End piece of a covered linear slide, at the screw's free end; 120 a year. Origin: screw axis at the bed's end face; x across, y away from the bed's back, z outward; mm.

- Bed end: 156 wide, y −30 to −10; M5 threads at x ±34 and ±68, 4 mm pins at x ±56, all at y −20.
- Bearing 26 x 8 at z 1–9, free to slide; a 14 mm clip behind it to z 10; the 10 mm shaft ends at z 12.
- End stop on the inner face: M4 at x ±31, y 23. A runaway presses there with 5.1 kN outward.
- Front cover: channel, 131 wide inside, resting at y 29.5, inner bends R1.5; M4 at x ±37.5, z 8.
- Side covers reach x ±79, y 20.
- A plate may bolt outside: M6 at x ±45, y ±12.5; two 4 mm pins at x ±45, y 0.
- Nothing beyond z 20.

The runaway governs. 5.1 kN at y 23 tries to tip the block off the bed. At 16 mm thick the bending stress beside the bearing seat is about 27 MPa, so the aluminium is safe. The screws work harder: pivoting on the lower edge, each of the four M5 sees 5.1 x 53 / 10 / 4 = 6.8 kN and must be class 12.9.

The bearing seat is 26 H7 and 10 deep, so the ring can slide. A 20 mm recess behind it, to 13.5, clears the shaft's end and keeps the face closed over the bearing.

The outline follows the covers: 160 wide up to a shoulder just above the side covers, then a crown 130 wide that fits inside the front cover with 0.5 mm a side. Its corners are chamfered for the sheet's bends.

Bearing seat and bed pin holes are milled in one set-up, since together they place the screw. Material is 6061-T6.

The model, in CadQuery:

```python
"""Idle end block."""

import cadquery as cq

UP = (0, 0, 1)
DOWN = (0, 0, -1)
FRONT = (0, -1, 0)
PITCH = {4: 0.7}
CLEARANCE = {5: 5.5}
COUNTERBORE = {5: 9.5}
DOWEL_SEAT = 6
DOWEL_SLIP = 4.6
DOWEL_TIGHT, DOWEL_FREE, DOWEL_DRILL, DOWEL_FLOAT = 3.98, 4.02, 3.8, 2
LEAD_IN, BORE_LEAD_IN = 0.3, 0.5
POINT = 0.3  # height of a 118 degree drill point, in diameters


def both(*values):
    return [side * v for v in values for side in (-1, 1)]


def grid(xs, ys, zs):
    xs, ys, zs = (v if isinstance(v, (list, tuple)) else [v] for v in (xs, ys, zs))
    return [(x, y, z) for x in xs for y in ys for z in zs]


AXIS_H = 30
CARRIAGE_H = 48
TAIL_D = 26
BUFFER_T = 10
BUFFER_SCREWS = both(31)
SLIDE_W = 160
END_T = 16
BED_SCREWS, BED_DOWELS, BED_SCREW_H = both(34, 68), both(56), 10
COVER_T = 1.5
COVER_H = 61
COVER_R = 1.5
COVER_SCREWS = both(37.5)
SHOULDER_H = 52
CROWN_W = 130
END_CHAMFER = 3
END_BOLTS, END_DOWELS = grid(both(45), both(12.5), 0), both(45)  # the dowels square each slide
BUFFER_H = CARRIAGE_H + BUFFER_T / 2
CORNER_R = 3.5
CROWN_H = COVER_H - COVER_T - AXIS_H
TAIL_SEAT, TAIL_ROOM_D, TAIL_ROOM = 10, 20, 13.5


def half_section(points):
    """A closed profile of (radius, z), revolved about Z."""
    return cq.Workplane("XZ").polyline(points).close().revolve(360, (0, 0, 0), (0, 1, 0))


def mirrored(half):
    return half + [(-x, y) for x, y in reversed(half)]


def drill(body, spots, into, mouth, core, depth):
    """Blind holes: the profile of the mouth, then a drill of radius core to the full depth and its point."""
    shape = half_section([(0, 0), *mouth, (core, mouth[-1][1]), (core, -depth), (0, -depth - 2 * POINT * core)])
    out = cq.Vector(*into) * -1
    for spot in spots:
        place = cq.Plane(origin=spot, xDir=(1, 0, 0), normal=out)
        body = body.cut(cq.Workplane(obj=shape.val().moved(place.location)))
    return body


def tapped(body, m, spots, depth, into=DOWN):
    return drill(body, spots, into, [(m / 2, 0), (m / 2, -depth)], (m - PITCH[m]) / 2, depth + 2 * PITCH[m])


def reamed(body, d, spots, depth, into=DOWN):
    mouth = [(d / 2 + LEAD_IN, 0), (d / 2, -LEAD_IN), (d / 2, -depth)]
    return drill(body, spots, into, mouth, DOWEL_DRILL / 2, depth + 0.6)


# end block face
shoulder = SHOULDER_H - AXIS_H
block = (
    cq.Workplane("XY")
    .polyline(mirrored([
        (SLIDE_W / 2, -AXIS_H),
        (SLIDE_W / 2, shoulder - END_CHAMFER),
        (SLIDE_W / 2 - END_CHAMFER, shoulder),
        (CROWN_W / 2, shoulder),
        (CROWN_W / 2, CROWN_H - COVER_R),
        (CROWN_W / 2 - COVER_R, CROWN_H),
    ]))
    .close()
    .extrude(END_T)
    .edges("|Z")
    .edges(cq.selectors.BoxSelector(
        (-CROWN_W / 2 - 1, shoulder - 1, -1), (CROWN_W / 2 + 1, shoulder + 1, END_T + 1)))
    .fillet(CORNER_R)
)

# H7 for a 6000 bearing, which floats in it
block = block.cut(half_section([
    (0, 0),
    (TAIL_D / 2 + BORE_LEAD_IN, 0),
    (TAIL_D / 2, BORE_LEAD_IN),
    (TAIL_D / 2, TAIL_SEAT),
    (TAIL_ROOM_D / 2, TAIL_SEAT),
    (TAIL_ROOM_D / 2, TAIL_ROOM),
    (0, TAIL_ROOM),
]))

# bed screws
block = (
    block.faces(">Z").workplane(origin=(0, 0, 0))
    .pushPoints(grid(BED_SCREWS, BED_SCREW_H - AXIS_H, 0))
    .cboreHole(CLEARANCE[5], COUNTERBORE[5], 6)
)

# bed dowels: a round hole and a slot that points at it, so that two pins go in at any error of their pitch
first, second = grid(BED_DOWELS, BED_SCREW_H - AXIS_H, 0)
block = reamed(block, DOWEL_FREE, [first], DOWEL_SLIP, UP)
slot = cq.Workplane("XY", origin=second).slot2D(DOWEL_FLOAT + DOWEL_FREE, DOWEL_FREE).extrude(DOWEL_SLIP)
slot_mouth = DOWEL_FREE + 2 * LEAD_IN
slot = slot.union(
    cq.Workplane("XY", origin=second).slot2D(DOWEL_FLOAT + slot_mouth, slot_mouth).extrude(LEAD_IN, taper=45)
)
block = block.cut(slot)

# plate dowels and bolts
block = reamed(block, DOWEL_TIGHT, grid(END_DOWELS, 0, END_T), DOWEL_SEAT)
block = block.faces(">Z").workplane(origin=(0, 0, 0)).pushPoints(END_BOLTS).hole(6)

# cover and buffer screws
block = tapped(block, 4, grid(COVER_SCREWS, CROWN_H, END_T / 2), 9, FRONT)
block = tapped(block, 4, grid(BUFFER_SCREWS, BUFFER_H - AXIS_H, 0), 7.5, UP)

result = block
```
